This piece joins a small vacuum gripper to a robot wrist. The datum is the wrist's face, z = 0, on its axis.

- Wrist: 20 H7 recess for centring, four M5 cap screws on a 31.5 mm circle at 45° to x. A 5 mm pin stands at y = +15.75, or on some wrists a 4 mm pin at y = -20.
- The screws are tightened with a straight driver before the gripper goes on.
- Gripper: a post 19.97 mm in diameter, its end at z = 4. Two 90° conical seats, 6.6 mm wide, lie in its sides on the x axis at z = 8.8. Its end has a 3.02 mm hole, 4 mm deep, at y = -7.
- The gripper's head starts at z = 45.
- The post must be drawn down hard, released from the side, and hold a tilting moment of 6 N m.
- 300 a year.

The piece must centre on the wrist and grip a post, so most of it is round: I turn it from 6061 bar, then drill, ream and tap it. The boss is 19.99 mm across and 2.5 mm high. The post enters a 20 mm socket 10.5 mm deep, with its floor at z = 4.

Two M6 cone-point screws come in through the rim at z = 8.5, 0.3 mm below the post's seats. They therefore bear on the lower flanks and draw the post onto the floor. They also pry the flange upward, so I make it 14.5 mm thick, which leaves 3 mm over the threads.

A reamed hole in the floor holds a 3 mm dowel that sets the post's angle. Counterbores 9 mm deep sink the wrist screws' heads and leave 5.5 mm beneath them. The 48 mm diameter leaves 2 mm outside the 4 mm pin hole.

CAD program (CadQuery, mm):

```python
"""Robot flange. Here z = 0 is the end of the boss; the wrist's face, the brief's datum, lies at z = 2.5."""

from math import radians, tan
import cadquery as cq

M5_CLEAR = 5.5
M6 = 6
DRILL_POINT = 140
THREAD_MOUTH = 0.2
REAM_STOCK, REAM_RUN_OUT = 0.2, 0.6
LEAD_IN = 0.4
EDGE = 0.5
FLANGE_D = 48
FLANGE_T = 14.5  # leaves half their diameter of wall over the post screws, which pry upward
BOSS_D, BOSS_H = 19.99, 2.5  # 20 h7
BOLT_CIRCLE, BOLT_COUNT, BOLT_START = 31.5, 4, 45
BOLT_COUNTERBORE, BOLT_SINK = 9, 9  # for the four M5 cap screws with which the user bolts it to the wrist
LARGE_PIN_D = 5  # H7, on the bolt circle
SMALL_PIN_D, SMALL_PIN_R = 4, 20  # H7
SOCKET_D, SOCKET_DEPTH = 20, 10.5  # H7 seat of the hub's post
DOWEL_D = 3
DOWEL_R = 7
DOWEL_SINK, DOWEL_PRESS = 4.5, 0.02  # pressed into the socket's floor
POST_SCREW_Z = 4.5  # above the socket's floor
POST_Z = BOSS_H + FLANGE_T - SOCKET_DEPTH
SIDES = {"right": 1, "left": -1}


def turned(outline):
    """A solid of revolution about Z, from its outline as (radius, z)."""
    return cq.Workplane("XZ").polyline(outline).close().revolve(360, (0, 0, 0), (0, 1, 0))


def point_length(d):
    return d / 2 / tan(radians(DRILL_POINT / 2))


def reamed_hole(d, depth):
    """A blind dowel hole from z = 0 down; its drill goes on past the reamer."""
    drill, end = d - REAM_STOCK, depth + REAM_RUN_OUT
    return turned([(0, 0), (d / 2 + THREAD_MOUTH, 0), (d / 2, -THREAD_MOUTH), (d / 2, -depth),
                   (drill / 2, -depth), (drill / 2, -end), (0, -end - point_length(drill))])


def through_hole(d, length, mouth):
    """A hole from z = 0 down, chamfered at both mouths."""
    return turned([(0, 0), (d / 2 + mouth, 0), (d / 2, -mouth), (d / 2, mouth - length), (d / 2 + mouth, -length), (0, -length)])


def from_both_sides(radius, z):
    """Two opposite planes on the X axis, their normals pointing out."""
    return [cq.Plane(origin=(side * radius, 0, z), xDir=(0, 1, 0), normal=(side, 0, 0)) for side in SIDES.values()]


boss = cq.Workplane("XY").circle(BOSS_D / 2).extrude(BOSS_H).faces("<Z").edges().chamfer(EDGE)

flange = (
    cq.Workplane("XY", origin=(0, 0, BOSS_H))
    .circle(FLANGE_D / 2)
    .extrude(FLANGE_T)
    .edges("%CIRCLE")
    .chamfer(EDGE)
    .union(boss)
)
flange = flange.faces(">Z").workplane().hole(SOCKET_D, SOCKET_DEPTH)
flange = flange.faces(">Z").edges(cq.selectors.RadiusNthSelector(0)).chamfer(LEAD_IN)
flange = (
    flange.faces(">Z")
    .workplane(origin=(0, 0, 0))
    .polarArray(BOLT_CIRCLE / 2, BOLT_START, 360, BOLT_COUNT)
    .cboreHole(M5_CLEAR, BOLT_COUNTERBORE, BOLT_SINK)
)
flange = (
    flange
    .cut(through_hole(LARGE_PIN_D, FLANGE_T, LEAD_IN).translate((0, BOLT_CIRCLE / 2, BOSS_H + FLANGE_T)))
    .cut(through_hole(SMALL_PIN_D, FLANGE_T, LEAD_IN).translate((0, -SMALL_PIN_R, BOSS_H + FLANGE_T)))
)
for plane in from_both_sides(FLANGE_D / 2, POST_Z + POST_SCREW_Z):
    flange = (
        flange.copyWorkplane(cq.Workplane(plane))
        .pushPoints([(0, 0)])
        .cskHole(M6, M6 + 2 * LEAD_IN, 90, FLANGE_D / 2)
    )
flange = flange.cut(reamed_hole(DOWEL_D - DOWEL_PRESS, DOWEL_SINK).translate((0, -DOWEL_R, POST_Z)))

result = flange
```
